Please design the base of an upright robot arm, 400 a year, for dry indoor use. Datum: bench face z = 0, waist axis x = y = 0.

- Bench: four M12 on a 250 square; 8 mm dowels at x 125, y ±95.
- Waist drive: its 195 flange seats at z 247 on eighteen M6 on a 180 circle, two of them on the x axis. Its 167 body hangs below, down to z 125. A 6 mm clocking pin stands at (31, −85).
- Turret: 292 across, turning with its underside at z 283. A 4 mm zeroing pin comes down at x −106.
- Stop: an upright M12 bolt at x −166, its head seated at z 281, takes about 19 kN sideways.
- Rear panel: 168 wide, z 4 to 190, on x −210, with M4 at y ±76 and z 17, 94 and 171. Its wiring runs to the waist axis.
- Bottom cover: 260 disc, 3 thick, six M4 on 246. Nothing may pass below z 0.
- Earth: an M4 screw, put in from outside at x −157, y −85, z 64, is the stud for a lead inside.

The drive brings 993 N m of tilt and 600 N m of twist.

The base has to join a round drive, a flat panel and a square bolt pattern round one hollow room. At 400 a year that is a sand casting: A356, T6, cast on its side round a single core that forms both barrel and connector box.

The barrel is 292 across to match the turret, with 11 mm walls. The deck is 19 thick under the drive's ledge, so the M6 threads can be 15 deep and stay blind. The rim stops at 281, 2 mm under the turret, and a lug behind it holds the stop bolt's thread, 23 mm deep.

The foot is 27 thick. It is relieved 3 mm in the middle, so it stands on a strip at front and rear. Tilt along the diagonal pulls a bench bolt with 993 / 0.354 = 2.8 kN, little for an M12. Counterbores leave 18 mm under the heads. The bottom cover sits in an 8 mm recess, which keeps its screw heads off the bench.

The model, in FreeCAD:

```python
"""Base."""

import math
import FreeCAD as App
import Part
from FreeCAD import Vector

STOCK = 2.5  # on cast faces that are machined
DRAFT = 1.2  # degrees by which the foot and the lug fall away from the parting
LEAN = math.tan(math.radians(DRAFT))
LEAD_IN = 0.5
PITCH = {4: 0.7, 6: 1, 12: 1.75}
X, Y, Z = Vector(1, 0, 0), Vector(0, 1, 0), Vector(0, 0, 1)

# the reducer and the motor of J1
GEAR_FLANGE_D, GEAR_PCD, GEAR_COUNT, GEAR_SCREW, GEAR_BODY_D, GEAR_OUT_Z = 195, 180, 18, 6, 160, 32
MOTOR_FLANGE_T, SLEEVE_WALL = 6, 3.5
SLEEVE_D = GEAR_BODY_D + 2 * SLEEVE_WALL

FLANGE_DOWEL = 6
PILOT = 2
DATUM = 4
BARREL_D, BASE_H = 292, 281
FOOT, FOOT_T, FOOT_CORNER, FOOT_EDGE, FOOT_BLEND, FOOT_RELIEF, RELIEF_H = 300, 27, 10, 1.5, 2, 184, 3
FOOT_BOLTS, FOOT_HOLE, FOOT_DOWEL = 250, 14, 8
FOOT_SEAT, FOOT_SEAT_D = 18, 21  # counterbores for ISO 4762 M12 on ISO 7092 washers
BOX_X, BOX_W, BOX_H, BOX_CROWN, BOX_BLEND = -210, 170, 184, 7, 14
BOX_WINDOW, PANEL_Z = (136, 148), 94
STOP_X, LUG_X, LUG_W, LUG_H, LUG_BLEND = 166, 181, 30, 31, 4
FLOOR_OPENING, FLOOR_PLATE_D, FLOOR_PCD, FLOOR_RECESS, FLOOR_Z = 228, 260, 246, 8, 21
BASE_WALL, BOX_WALL, DECK_T, DECK_BOSS_T, WAIST_DATUM_X = 11, 7, 11, 19, -106
JOINT_GAP = 2
TURRET_Z = BASE_H + JOINT_GAP
BASE_LEDGE = TURRET_Z + PILOT - GEAR_OUT_Z - MOTOR_FLANGE_T


def polar(r, angle):
    return r * math.cos(math.radians(angle)), r * math.sin(math.radians(angle))


def ring(pcd, count, start=0):
    return [polar(pcd / 2, start + 360 * k / count) for k in range(count)]


def corners(wide, high):
    return [(i * wide / 2, j * high / 2) for i, j in ((1, 1), (-1, 1), (-1, -1), (1, -1))]


def cylinder(d, z0, z1):
    return Part.makeCylinder(d / 2, z1 - z0, Vector(0, 0, z0))


def parted(x0, x1, z0, z1, half):
    """A block with this side view (x, z) at the parting y = 0, drafted toward both sides."""
    sections = []
    for y in (-half, 0, half):
        f = abs(y) * LEAN
        sections.append(Part.makePolygon([
            Vector(x0 + f, y, z0 + f), Vector(x1 - f, y, z0 + f),
            Vector(x1 - f, y, z1 - f), Vector(x0 + f, y, z1 - f), Vector(x0 + f, y, z0 + f)]))
    return Part.makeLoft(sections, True, True)


def seams(joined, *parts):
    """The edges along which the joined parts meet."""
    old = Part.Compound([e for part in parts for e in part.Edges if not e.Degenerated])
    found = []
    for e in joined.Edges:
        if e.Degenerated:
            continue
        middle = e.valueAt((e.FirstParameter + e.LastParameter) / 2)
        if Part.Vertex(middle).distToShape(old)[0] > 1e-3:
            found.append(e)
    return found


def hole(mouth, way, *steps):
    """A stepped hole that goes from its mouth along way; each step is (diameter, depth of its end)."""
    tool, start = None, -1
    for d, end in steps:
        piece = Part.makeCylinder(d / 2, end - start, mouth + way * start, way)
        tool = tool.fuse(piece) if tool else piece
        start = end
    return tool


def tap(mouth, way, d, depth):
    # the tap drill goes two pitches further
    return hole(mouth, way, (d, depth), (d - PITCH[d], depth + 2 * PITCH[d]))


def ream(mouth, way, d, depth):
    # and the drill before a reamer, a millimetre
    return hole(mouth, way, (d, depth), (d - 0.2, depth + 1))


def box_section(x, inset=0, rise=0, foot=-15):
    """The connector box from behind: upright sides under an arched top."""
    half, top, low, r = BOX_W / 2 - inset, BOX_H + rise - inset, foot, 5
    arch = (half ** 2 + BOX_CROWN ** 2) / (2 * BOX_CROWN)
    axis = top + BOX_CROWN - arch
    reach = half - r
    up = axis + math.sqrt((arch - r) ** 2 - reach ** 2)
    # where the rounded corner runs into the arch
    ty = arch * reach / (arch - r)
    tz = axis + arch * (up - axis) / (arch - r)
    turn = math.atan2(up - axis, reach) / 2
    my, mz = reach + r * math.cos(turn), up + r * math.sin(turn)
    d = r * math.sqrt(0.5)

    def p(y, z):
        return Vector(x, y, z)

    curves = [
        Part.LineSegment(p(half, low + r), p(half, up)),
        Part.Arc(p(half, up), p(my, mz), p(ty, tz)),
        Part.Arc(p(ty, tz), p(0, top + BOX_CROWN), p(-ty, tz)),
        Part.Arc(p(-ty, tz), p(-my, mz), p(-half, up)),
        Part.LineSegment(p(-half, up), p(-half, low + r)),
        Part.Arc(p(-half, low + r), p(-reach - d, low + r - d), p(-reach, low)),
        Part.LineSegment(p(-reach, low), p(reach, low)),
        Part.Arc(p(reach, low), p(reach + d, low + r - d), p(half, low + r)),
    ]
    return Part.Wire([c.toShape() for c in curves])


def base_outside():
    crown = FOOT_T + LEAN * FOOT / 2
    foot = parted(-FOOT / 2 * (1 + LEAN), FOOT / 2 * (1 + LEAN), -12, crown, FOOT / 2)
    foot = foot.makeFillet(FOOT_CORNER, [e for e in foot.Edges if abs(e.CenterOfMass.y) > FOOT / 2 - 1 and e.Length < FOOT / 2])
    foot = foot.makeFillet(FOOT_EDGE, [e for e in foot.Edges if e.CenterOfMass.z > FOOT_T - 1 and abs(e.CenterOfMass.y) > 1])

    lug = parted(-LUG_X, -BARREL_D / 2 + 8, BASE_H - LUG_H, BASE_H + 20, LUG_W / 2)
    lug = lug.makeFillet(12, [e for e in lug.Edges if e.CenterOfMass.x < 2 - LUG_X and e.CenterOfMass.z < BASE_H - LUG_H + 2])
    lug = lug.makeFillet(LUG_BLEND, [e for e in lug.Edges if abs(e.CenterOfMass.y) > LUG_W / 2 - 1
                                     and e.CenterOfMass.x < -BARREL_D / 2 and e.CenterOfMass.z < BASE_H + 10])

    barrel = cylinder(BARREL_D, -40, BASE_H + 10)
    box = Part.makeLoft([box_section(BOX_X - 6), box_section(BOX_X + 110, rise=12)], True, False)
    base = barrel.fuse(box)
    base = base.makeFillet(BOX_BLEND, seams(base, barrel, box))

    joined = base.fuse(foot)
    base = joined.makeFillet(FOOT_BLEND, [e for e in seams(joined, base, foot) if e.CenterOfMass.z > FOOT_T - FOOT_EDGE])

    joined = base.fuse(lug)
    base = joined.makeFillet(LUG_BLEND, [e for e in seams(joined, base, lug) if e.CenterOfMass.z < BASE_H])

    # mounting face, rim and panel face
    return base.common(Part.makeBox(500, 400, BASE_H, Vector(BOX_X, -200, 0)))


def base_room():
    inner, deck = BARREL_D - 2 * BASE_WALL, BASE_LEDGE + STOCK - DECK_T
    room = cylinder(inner, FLOOR_Z, deck)
    room = room.makeFillet(8, [e for e in room.Edges if isinstance(e.Curve, Part.Circle)])
    boss_z = BASE_LEDGE - DECK_BOSS_T
    room = room.cut(Part.makeCone((GEAR_PCD + 18) / 2, (GEAR_PCD + 42) / 2, deck - boss_z, Vector(0, 0, boss_z)))
    box = Part.makeLoft([box_section(BOX_X + 14, BOX_WALL, 1, 12),
                         box_section(BOX_X + 110, BOX_WALL, 11, FLOOR_Z + 1)], True, False)
    return [room, box]


def base_openings():
    inner, deck = BARREL_D - 2 * BASE_WALL, BASE_LEDGE + STOCK
    well = cylinder(inner, deck, BASE_H + 10)
    well = well.makeFillet(6, [e for e in well.Edges if isinstance(e.Curve, Part.Circle) and e.CenterOfMass.z < deck + 1])

    wide, half = BOX_WINDOW[0] / 2, BOX_WINDOW[1] / 2
    side = half - wide * LEAN
    outline = [(-wide, -side), (0, -half), (wide, -side), (wide, side), (0, half), (-wide, side), (-wide, -side)]
    window = Part.Face(Part.makePolygon([Vector(BOX_X - 2, y, PANEL_Z + z) for y, z in outline])).extrude(X * 22)
    window = window.makeFillet(12, [e for e in window.Edges if e.BoundBox.XLength > 20 and abs(e.CenterOfMass.y) > 1])
    return [cylinder(FLOOR_OPENING, -1, 30), well, window]


def base_pockets():
    seat_z = BASE_LEDGE - DECK_BOSS_T - 1
    return [
        # relief
        Part.makeBox(FOOT_RELIEF, FOOT + 30, RELIEF_H + 1, Vector(-FOOT_RELIEF / 2, -FOOT / 2 - 15, -1)),
        # relief under the box
        Part.makeBox(76, BOX_W + 30, RELIEF_H + 1, Vector(-192 - 38, -BOX_W / 2 - 15, -1)),
        # bottom plate recess
        cylinder(FLOOR_PLATE_D + 2, -1, FLOOR_RECESS),
        # J1 ledge
        cylinder(GEAR_FLANGE_D + 2, BASE_LEDGE, BASE_H + 4),
        # J1 drive seat
        cylinder(SLEEVE_D, seat_z, BASE_LEDGE + 1),
        Part.makeCone(SLEEVE_D / 2, SLEEVE_D / 2 + LEAD_IN, LEAD_IN, Vector(0, 0, BASE_LEDGE - LEAD_IN)),
    ]


def base_holes():
    down = -Z
    # bottom plate threads
    holes = [tap(Vector(x, y, FLOOR_RECESS), Z, 4, 9) for x, y in ring(FLOOR_PCD, 6)]
    # holes for M12 bolts, with their seats
    holes += [hole(Vector(x, y, 0), Z, (FOOT_HOLE, FOOT_SEAT), (FOOT_SEAT_D, FOOT_T + 2))
              for x, y in corners(FOOT_BOLTS, FOOT_BOLTS)]
    # dowel holes
    holes += [ream(Vector(FOOT_BOLTS / 2, y, 0), Z, FOOT_DOWEL, 12) for y in (95, -95)]
    # J1 clocking hole: the diamond pin through the motor's flange into the casting
    x, y = polar(GEAR_PCD / 2, 180 + 5.5 * 360 / GEAR_COUNT)
    holes.append(ream(Vector(x, y, BASE_LEDGE), down, FLANGE_DOWEL, FLANGE_DOWEL + 1))
    # J1 flange threads
    holes += [tap(Vector(x, y, BASE_LEDGE), down, GEAR_SCREW, 15) for x, y in ring(GEAR_PCD, GEAR_COUNT)]
    # J1 datum
    holes.append(ream(Vector(WAIST_DATUM_X, 0, BASE_LEDGE + STOCK), down, DATUM, 8))
    # stop bolt thread
    holes.append(tap(Vector(-STOP_X, 0, BASE_H), down, 12, 23))
    # panel threads
    holes += [tap(Vector(BOX_X, y, PANEL_Z + z), X, 4, 9) for y, z in corners(152, 154) + [(76, 0), (-76, 0)]]
    # earth thread
    holes.append(tap(Vector(-157, -BOX_W / 2, 64), Y, 4, BOX_WALL + 2))
    return holes


base = base_outside()
for tool in base_room() + base_openings() + base_pockets():
    base = base.cut(tool)
base = base.cut(base_holes())

result = base
Part.show(result)
```
